Four live 10 x 3 mm copper blades must be held and sealed inside a steel casing at each end of a 500 V busbar element. From the joint's middle, a 6 mm foam seal on the mating block covers 48 to 54 mm and must be pressed to 4 mm; the blades, 13 mm apart and centred 13.7 mm behind the casing's inner front face, offset in height by 2.8 mm at 30 degrees from 57.8 mm on, where 25 mm² cables are welded to them; the casing has 3.4 mm holes at 89, 30 off mid-height, with 5.2 mm of room in front, and 4 x 6 mm windows at 99, 32 off; a rubber cable plug, 17.2 x 51 x 5 mm, sits from 99 and a collar closes the end at 105. Inside, the casing is 75.4 mm high at its front and 26.7 mm deep. It carries two weld nuts, 7 mm wide and 3.2 mm high, at 78, 33.5 off mid-height, and an 11 mm earth lug on a 10 mm boss at 66, 31.8 off, which lies on the part's other side at the element's other end. Jointing pushes each blade with up to 47 N, plastics must be V0, and 6,000 are needed yearly.

The blades' positions and the seals' faces all hang on this piece, so it is moulded in stiff PA6-GF30 V0.

A bulkhead starts at 54.5 mm, with slots of 10.3 x 3.25 mm that are 3 mm long. Each blade's offset stops against a 30 degree ramp behind its slot. From there a tunnel widens to 15.7 x 11 mm at 99 mm, which gives the weld room and leads the blade's tip in; 2 mm walls remain between tunnels at that end.

The ramp holds a blade only against a pull towards the joint. The jointing push goes the other way: once the blade is through, lugs 0.8 mm high are raised on its two edges, and they bear on the bulkhead's face at 54.5 mm. They overlap it by 0.65 mm a side, so 47 N makes 47 / (2 x 0.65 x 3) = 12 MPa, which PA6-GF30 bears easily.

Narrow rims, 1.5 mm wide, stand 2.5 mm proud round each blade. They reach 52 mm and press the foam to 4 mm along a line, with less force than a full face would need. At the other end a 6 mm deep mouth takes the cable plug.

Two lugs fill the casing's windows. Two 3 mm studs pass through its holes and are headed hot to 4.6 mm, inside the 5.2 mm of room.

The model, in CadQuery:

```python
"""End insulator. x runs from the joint's middle and z from mid-height; the casing's inner front face is at y = -17.2.

The studs are drawn headed; staked = False gives them straight, as moulded.
"""

import cadquery as cq
from math import radians, tan

HEIGHT = 92
DEPTH = 27.5
TOP, BACK = HEIGHT / 2, 9.5
WEB = BACK - DEPTH
SHOULDER = 38.5
SHEET, WALL, DRAFT, PLAY, ROOT_R = 0.8, 2, 0.6, 0.3, 0.5
WEB_IN = WEB + SHEET
INSIDE = SHOULDER - SHEET - PLAY
POLE_PITCH = 13
POLES = {net: (1.5 - i) * POLE_PITCH for i, net in enumerate(["N", "L1", "L2", "L3"])}
CHANNEL_L = 116
WINDOW_X, WINDOW_Z, WINDOW_L, WINDOW_H = 99, 32, 4, 6
NUT_X = 78
NUT_Z = 33.5
NUT_D = 7
STUD_X = 89
STUD_Z = 30
STUD_D = 3
STUD_HEAD = 4.6
BOSS_X = 66
BOSS_Z = -31.8
LUG_D = 11
BLADE_Y = -3.5
BLADE_W = 10
BLADE_T = 3
FACE_X, PLATE_X, TUNNEL_X, SEAL_X, COLLAR_X = 52, 54.5, 57.5, 99, 105
JOGGLE_ANGLE = 30
WING_T, SLIP, RIM_W, RIM_T = 3.5, 0.25, 18.5, 1.5
POCKET_H, TUNNEL_Y, BODY_Y = POLE_PITCH - WALL, (-9.2, 6.5), (-11.5, BACK)
BODY_Z = 2 * POLE_PITCH + WALL / 2
GLAND_Y = (-9.7, 7.5)
GLAND_Z = 25.5
GLAND_R = 1.5
SIDES = (1, -1)


def across(x):
    """The plane (y, z) at x; it faces right."""
    return cq.Workplane("YZ", origin=(x, 0, 0))


def upright(y):
    """The plane (x, z) at y; it faces the front."""
    return cq.Workplane("XZ", origin=(0, y, 0))


def pad(plane, u, v, depth, taper=0):
    """Extrudes the rectangle that spans u and v; a single number spans both sides of the middle."""
    u, v = (s if isinstance(s, tuple) else (-s, s) for s in (u, v))
    w, h = abs(u[1] - u[0]), abs(v[1] - v[0])
    base = plane.center(sum(u) / 2, sum(v) / 2).rect(w, h)
    if depth > 0 or not taper:
        return base.extrude(depth, taper=taper)
    # a loft keeps the corners sharp where the draft widens
    growth = 2 * depth * tan(radians(taper))
    return base.workplane(offset=depth).rect(w + growth, h + growth).loft()


def about(middle, size):
    return middle - size / 2, middle + size / 2


def gland_outline(squeeze):
    return (
        cq.Sketch()
        .rect(GLAND_Y[1] - GLAND_Y[0] + 2 * squeeze, 2 * (GLAND_Z + squeeze))
        .vertices()
        .fillet(GLAND_R + squeeze)
    )


def make_tunnel():
    """The room for one weld. It narrows to the blade's slot; two ramps lead the tip in, and one seats the joggle."""
    slot_w, slot_z, end_z = BLADE_W + PLAY, (BLADE_T + SLIP) / 2, POCKET_H / 2 - ROOT_R
    tunnel = (
        across(TUNNEL_X)
        .center(BLADE_Y, 0)
        .rect(slot_w, 2 * end_z)
        .workplane(offset=SEAL_X - TUNNEL_X)
        .center(sum(TUNNEL_Y) / 2 - BLADE_Y, 0)
        .rect(TUNNEL_Y[1] - TUNNEL_Y[0], POCKET_H)
        .loft()
    )
    ramp = (
        upright(BLADE_Y)
        .center(TUNNEL_X, slot_z)
        .polyline([(0, 0), (end_z / tan(radians(JOGGLE_ANGLE)), end_z), (0, end_z)])
        .close()
        .extrude(WALL / 2, both=True)
    )
    return (
        tunnel.cut(ramp)
        .cut(ramp.mirror("XY"))
        .union(pad(across(TUNNEL_X), about(BLADE_Y, slot_w), slot_z, PLATE_X - TUNNEL_X))
        .union(pad(across(PLATE_X), about(BLADE_Y, RIM_W - 2 * RIM_T), (POLE_PITCH - RIM_T) / 2, FACE_X - PLATE_X))
    )


staked = True

parting, rough = WEB_IN + WING_T, (PLATE_X - PLAY, COLLAR_X + PLAY)
head = (STUD_HEAD, SHEET) if staked else (STUD_D, SHEET * (STUD_HEAD / STUD_D) ** 2)

insulator = pad(upright(parting), (PLATE_X, COLLAR_X), (BODY_Z - WALL - PLAY, INSIDE - PLAY), WING_T, DRAFT)
insulator = insulator.union(
    pad(upright(WEB_IN), about(WINDOW_X, WINDOW_L - PLAY), about(WINDOW_Z, WINDOW_H - PLAY), SHEET)
)
for y, d, h in [(WEB_IN, STUD_D, SHEET), (WEB, *head)]:
    insulator = insulator.union(upright(y).center(STUD_X, STUD_Z).circle(d / 2).extrude(h))
insulator = insulator.mirror("XY", union=True)

insulator = insulator.union(pad(upright(parting), rough, BODY_Z, parting - BODY_Y[1], DRAFT))
insulator = insulator.cut(
    pad(upright(parting), (PLATE_X + WALL, CHANNEL_L), BODY_Z - WALL - PLAY, parting - BODY_Y[0], DRAFT)
)

# the back follows the tunnels
insulator = insulator.cut(
    cq.Workplane("XY")
    .polyline([(rough[0], BLADE_Y + BLADE_W / 2 + WALL), (SEAL_X, BODY_Y[1]), (rough[0], BODY_Y[1])])
    .close()
    .extrude(TOP, both=True)
)

# bulkhead
insulator = insulator.union(
    pad(upright(parting), (rough[0], PLATE_X + WALL), INSIDE - PLAY, parting - BODY_Y[1], DRAFT)
)
insulator = insulator.intersect(pad(across(PLATE_X), DEPTH, TOP, COLLAR_X - PLATE_X))

# narrow rims press the foam
insulator = insulator.union(
    pad(across(PLATE_X), about(BLADE_Y, RIM_W), 2 * POLE_PITCH + RIM_T / 2, FACE_X - PLATE_X)
)

for side in SIDES:  # room for the earth lug and the nuts
    for x, z, d in [
        (about(BOSS_X, LUG_D), -BOSS_Z, LUG_D + PLAY),
        ((BOSS_X, NUT_X + NUT_D / 2 + 1), NUT_Z, NUT_D + WALL),
    ]:
        insulator = insulator.cut(
            pad(upright(WEB_IN), x, (side * (z - d / 2), side * TOP), WEB_IN - BACK, -DRAFT)
        )

gland_l = COLLAR_X - SEAL_X
gland = (
    across(SEAL_X)
    .center(sum(GLAND_Y) / 2, 0)
    .placeSketch(
        gland_outline(0),
        gland_outline(gland_l * tan(radians(DRAFT))).moved(cq.Location((0, 0, gland_l))),
    )
    .loft()
)
insulator = insulator.cut(gland)

tunnel = make_tunnel()
for z in POLES.values():
    insulator = insulator.cut(tunnel.translate((0, 0, z)))

result = insulator
```
